I need the sliding seal of a syrup pump piston. Datum is the underside of the piston's 22 mm guide flange, against which the seal sits; depths run down from there.

The piston below is 18.4 mm across, with a 19.2 mm bead whose crest lies 1.0 to 1.3 mm deep and whose ramps end 0.3 and 2.0 mm deep. A greased 18 x 1.5 mm silicone O-ring goes between seal and piston, and your part must hold it. The plastic bore measures 22.54 mm at the top of the stroke and 22.41 mm at the bottom. A 19 mm spring bears on the piston 5.5 mm deep, so stay clear of it.

Pressure from below reaches 5 bar. On the return, suction and drag pull the seal down with 17 N. Drag should stay near 5 N. Staff peel it off by hand each night. 30,000 a year, food contact.

The bore changes by 0.13 mm over the stroke, so I want a thin lip that bends and not a solid ring. In low-density polyethylene, a flare 0.7 mm thick at its edge and 22.8 mm across presses 0.13 mm a side at the top and 0.20 mm at the bottom. It faces down, so pressure spreads it.

Inside, a 20.8 mm groove leaves the O-ring 1.2 mm of room, a 20% squeeze, and a 0.5 mm ledge keeps the ring in when the seal is off. The 2 mm web above hooks 0.3 mm behind the piston's bead, a stretch of 3%. In the bore it has at most 0.28 mm a side to open, less than the catch, so suction can't easily draw it off; outside, a thumb can. I estimate it lets go at about 36 N, to be tested.

It is injection moulded, parted at the lip's edge and gated on the flat back, so the lip carries no scar. The soft ledge strips off the core.

CAD program (FreeCAD, mm):

```python
"""Flared seal. Heights run up from the lip's edge; the brief's datum, the flange's underside, is at z = 6.3."""

import math
import FreeCAD as App
import Part
from FreeCAD import Vector

PLAY = 0.2  # a side, where mouldings run on each other
DRAFT = 1
MOUTH_D = 22.6
BORE = 22.4
GLAND_D = 18.4
GLAND_L = 2.1
BEAD_D, BEAD_LAND, BEAD_RAMP, WEB_PLAY = 19.2, 0.3, 30, 0.1  # above it the seal's web snaps over a bead, which is ramped both ways
SEAL_L, SEAL_WEB, SEAL_GROOVE_D, SEAL_LEDGE, FLARE_T, FLARE_PRESS = 6.3, 2, 20.8, 0.5, 0.7, 0.1
RAMP_L = (BEAD_D - GLAND_D) / 2 / math.tan(math.radians(BEAD_RAMP))


def slope(length, angle=DRAFT):
    return length * math.tan(math.radians(angle))


heel, lip, groove = BORE / 2 - PLAY, MOUTH_D / 2 + FLARE_PRESS, SEAL_GROOVE_D / 2
hook, hole, web_z = GLAND_D / 2 + WEB_PLAY, BEAD_D / 2 + WEB_PLAY, SEAL_L - SEAL_WEB
ramp_z, ledge_z = web_z + RAMP_L + BEAD_LAND, web_z - GLAND_L
points = [Vector(r, 0, z) for r, z in [
    (lip - FLARE_T, 0), (lip, 0), (heel, SEAL_L),  # flare
    (hook, SEAL_L), (hook, ramp_z + RAMP_L), (hole, ramp_z), (hole, web_z), (groove - slope(GLAND_L), web_z),  # the web hooks behind the piston's bead
    (groove, ledge_z + 0.3), (groove - SEAL_LEDGE, ledge_z), (groove - SEAL_LEDGE + 0.1, ledge_z - 0.6),  # the ledge keeps the O-ring in
]]
profile = Part.Face(Part.makePolygon(points + [points[0]]))
seal = profile.revolve(Vector(0, 0, 0), Vector(0, 0, 1), 360)

result = seal
Part.show(result)
```
